Between a toy quadcopter's circuit board and the soft battery pouch below it there is a gap of 1.35 mm, and something must keep the solder joints from piercing the pouch as it slides in from behind. Measured from the board's centre, two socket pins stand 0.4 mm out of its underside 10 mm to the rear and 1 mm to either side, an aerial wire is soldered 11.5 mm forward and 5.2 mm to the left, a switch begins 9.35 mm to the left, and the board ends 13.5 mm to front and rear. The pouch is 25 mm long and 17 mm wide and should not rattle; one piece goes into each of 100,000 craft a year.

Self-adhesive foam does both jobs, as it covers the joints and presses lightly on the pouch. At 1.5 mm thick it is squeezed by 0.15 mm in the gap, enough to stop a rattle while the pouch still slides. Over the 0.4 mm pins 0.95 mm of foam remains.

The pad is 25 mm long, so it spans the 21.5 mm from the pins to the aerial's joint with some to spare at both ends and stays on the board. At 15.6 mm wide it reaches 7.8 mm to each side, past the aerial's joint and 1.55 mm short of the switch.

A steel-rule die cuts the flat outline from the roll. The corners are rounded to 1 mm.

The part in OpenSCAD (millimetres):

```openscad
// Foam pad. Lines the board over the cell's whole path, and covers the solder
// joints of socket and aerial. Drawn as cut; the cell squeezes it lightly. The
// origin is the middle of its lower face, toward the cell, and lies 0.5 forward
// (+x) of the board's centre.

$fn = 96;

foam = [25, 15.6, 1.5];  // length, width, thickness
foam_round = 1;

linear_extrude(height = foam[2])
    offset(r = foam_round)
        square([foam[0] - 2 * foam_round, foam[1] - 2 * foam_round], center = true);
```
